A laser scanner on each side of a robot's tower looks along the panel in all directions, and it should stand out as little as its beam allows. The scanner is 68 mm across at its foot and 82 mm at its hood, and weighs 0.2 kg; its window begins 18 mm above its foot and must lie outside the panel, its two M3 threads are 46 mm apart, and its cable leaves through the middle of the foot. The panel is 1.5 mm steel with a 104 mm round opening and three M3 studs on a 120 mm circle behind it; 400 a year, in clean indoor air.

Sinking the foot 16 mm behind the panel's face puts the start of the window 2 mm outside, so the beam passes freely, and of what lies below the window only those 2 mm stand out.

The dish is moulded in ABS, 2.5 mm thick at floor and flange. Its flat floor is 86 mm across, which leaves 9 mm round the scanner for a cloth. From there the wall slopes out to the 104 mm opening, and that slope is far more draft than the mould needs.

A 130 mm flange lies behind the panel on the three studs. The scanner's screws come from behind through 3.4 mm holes, so the front stays plain, and a 16 mm hole in the middle passes the cable with its plug. Edges at the floor and under the flange are rounded by 1.25 mm.

The model, in FreeCAD:

```python
"""Scanner dish."""

import math

import FreeCAD as App
import Part
from FreeCAD import Vector

CLEAR = {3: 3.4, 4: 4.5, 5: 5.5, 6: 6.6, 8: 9.0, 10: 11.0}
SKIN = 1.5  # the panel's thickness
CUP_WALL = 2.5
CUP_RIM = 13
DISH_D = 104
DISH_DEPTH = 16
STUD_OUT = 8


def circle_of(pcd, angles, z=0):
    return [Vector(pcd / 2 * math.cos(math.radians(a)), pcd / 2 * math.sin(math.radians(a)), z) for a in angles]


def half_section(points):
    """The (r, z) outline of a round piece, to be revolved about z."""
    corners = [Vector(x, 0, z) for x, z in points]
    return Part.Face(Part.makePolygon(corners + corners[:1]))


def drilled(shape, places, d, depth):
    holes = [Part.makeCylinder(d / 2, depth + 0.02, p - Vector(0, 0, depth + 0.01)) for p in places]
    return shape.cut(holes)


DISH_STUDS = circle_of(DISH_D + 2 * STUD_OUT, (90, 210, 330), -SKIN)
LIDAR_SCREWS = circle_of(46, (0, 180), -DISH_DEPTH)

r, floor = DISH_D / 2, -DISH_DEPTH - CUP_WALL
dish = half_section([
    (8, floor),
    (r - 7, floor),
    (r + 2, -SKIN - CUP_WALL),
    (r + CUP_RIM, -SKIN - CUP_WALL),
    (r + CUP_RIM, -SKIN),
    (r, -SKIN),
    (r - 9, -DISH_DEPTH),
    (8, -DISH_DEPTH),
]).revolve(Vector(0, 0, 0), Vector(0, 0, 1), 360)
bends = [e for e in dish.Edges if isinstance(e.Curve, Part.Circle) and round(e.Curve.Radius - r) in (-9, -7, 2)]
dish = dish.makeFillet(CUP_WALL / 2, bends)
dish = drilled(dish, LIDAR_SCREWS + DISH_STUDS, CLEAR[3], CUP_WALL)

result = dish
Part.show(result)
```
